The table joins a linear stage's carriage to the column above. Datum: the table's centre, at the tops of the carriage's two fins.

- Fins: x = ±23.5 to ±33, 92 mm long, M4 threads at x = ±28.25, y = −32, 0, 32.
- Between them a fixed domed cover, 30.4 mm wide at its foot, rises to 4.9 mm.
- Two steel sealing bands, 16.5 x 0.15 mm, pass through lengthwise above the fins. They lie on the deck, 0.6 mm below datum, beyond both ends, and must not bend tighter than 80 mm radius.
- The column's foot, 95 x 100 mm, has M5 clearance holes at (±42, −18) and (±42, 36), and 4.05 mm dowel bores at (−42, 10) and (42, 0).
- End caps screw on with M3 at x = ±15.7 and ±44.3, 4.1 mm up.

The column brings up to 122 N along y, 161 mm above datum. Yearly: 40.

The bands decide the shape: they must run through the table while it carries the column. I mill it from 6061 plate, 95 x 100 x 11.4 mm, to match the column's foot.

Two channels, 17.5 mm wide, leave a floor 4.4 mm thick over the fins. Six countersunk M4 screws hold that floor down, with their heads just below it, so the bands slide over them. At both ends the floor falls away on an 80 mm radius, as the band does.

The load's moment is 122 N x 161 mm = 20 N m. Taken by the outer screws, 64 mm apart, it is about 150 N each.

Underneath, a two-step arch clears the dome by 0.7 mm at the crown. Steps can be cut with a plain end mill. The 10.5 mm walls outside the channels hold the column's M5 threads and the pressed dowels. The dowels are offset, so the column goes on only one way.

CAD program (CadQuery, mm):

```python
"""Table. The datum, at the tops of the fins, is z = 45.6 here; x and y start from the table's centre."""

from math import atan2, cos, radians, sin, tan
import cadquery as cq

SIDES = (-1, 1)
PITCH = {3: 0.5}
CLEAR = {4: 4.5}
DRILL_POINT = 140

DECK_Z = 45
STAGE_W = 95
BAND_X = 28.25
RAMP_Y, RAMP_R = (48, 68), 80  # the band rises through two arcs about these corners, which bend it to 180 MPa
TABLE_L, TABLE_Z = 100, (45.6, 57)
CHANNEL_W, CHANNEL_Z, ARCH_STEPS = 17.5, 50, [(13, 51.2), (15.5, 47.3)]
CAP_X = 30
CAP_SCREW_X = 14.3
CAP_SCREW_Z = 49.7
FOOT_BOLTS, FOOT_DOWELS = [(s * 42, y) for s in SIDES for y in (-18, 36)], [(-42, 10), (42, 0)]
DOWEL_L = 12
DOWEL_PRESS = 3.98


def drill(d, depth, drill_d, drill_depth):
    """A blind hole's tool, down from the origin: the finished bore, then the pilot and its point."""
    tip = drill_d / 2 / tan(radians(DRILL_POINT / 2))
    return (
        cq.Workplane("XZ")
        .polyline([
            (0, 0), (d / 2, 0), (d / 2, -depth), (drill_d / 2, -depth),
            (drill_d / 2, -drill_depth), (0, -drill_depth - tip),
        ])
        .close()
        .revolve(360, (0, 0, 0), (0, 1, 0))
        .val()
    )


bottom = cq.Workplane("XY", origin=(0, 0, TABLE_Z[0]))
top = cq.Workplane("XY", origin=(0, 0, TABLE_Z[1]))

table = bottom.rect(STAGE_W, TABLE_L).extrude(TABLE_Z[1] - TABLE_Z[0]).edges("|Z").fillet(0.5)

for x, z in ARCH_STEPS:
    table = table.cut(bottom.rect(2 * x, TABLE_L).extrude(z - TABLE_Z[0], combine=False))

# where the ramp's upper arcs meet the flat and the slope
slope = atan2(CHANNEL_Z - DECK_Z, RAMP_Y[1] - RAMP_Y[0])
tangent = RAMP_R * tan(slope / 2)
flat_y = RAMP_Y[0] - tangent
slope_y, slope_z = RAMP_Y[0] + tangent * cos(slope), CHANNEL_Z - tangent * sin(slope)

for s in SIDES:  # the channel's floor falls away at both ends, as the band does
    channel = (
        cq.Workplane("YZ", origin=(s * BAND_X - CHANNEL_W / 2, 0, 0))
        .moveTo(-RAMP_Y[1], DECK_Z)
        .lineTo(-slope_y, slope_z)
        .tangentArcPoint((-flat_y, CHANNEL_Z), relative=False)
        .lineTo(flat_y, CHANNEL_Z)
        .tangentArcPoint((slope_y, slope_z), relative=False)
        .lineTo(RAMP_Y[1], DECK_Z)
        .lineTo(RAMP_Y[1], TABLE_Z[1])
        .lineTo(-RAMP_Y[1], TABLE_Z[1])
        .close()
        .extrude(CHANNEL_W)
    )
    table = table.cut(channel)

# screws down into the saddle, then the foot's bolts
table = (
    table.copyWorkplane(cq.Workplane("XY", origin=(0, 0, CHANNEL_Z)))
    .pushPoints([(s * BAND_X, y) for s in SIDES for y in (-32, 0, 32)])
    .cskHole(CLEAR[4], 9.2, 90)
    .copyWorkplane(top)
    .pushPoints(FOOT_BOLTS)
    .hole(5)
)

# reamed dowel holes
dowel_hole = drill(DOWEL_PRESS, DOWEL_L / 2, DOWEL_PRESS - 0.2, DOWEL_L / 2 + 1)
table = table.cut(top.pushPoints(FOOT_DOWELS).eachpoint(lambda loc: dowel_hole.moved(loc), True))

# tapped holes for the end caps
cap_hole = drill(3, 7, 3 - PITCH[3], 7 + 3 * PITCH[3])
for s in SIDES:
    end = cq.Plane(origin=(0, s * TABLE_L / 2, 0), xDir=(-s, 0, 0), normal=(0, s, 0))
    table = table.cut(
        cq.Workplane(end)
        .pushPoints([(i * CAP_X + k * CAP_SCREW_X, CAP_SCREW_Z) for i in SIDES for k in SIDES])
        .eachpoint(lambda loc: cap_hole.moved(loc), True)
    )

result = table
```
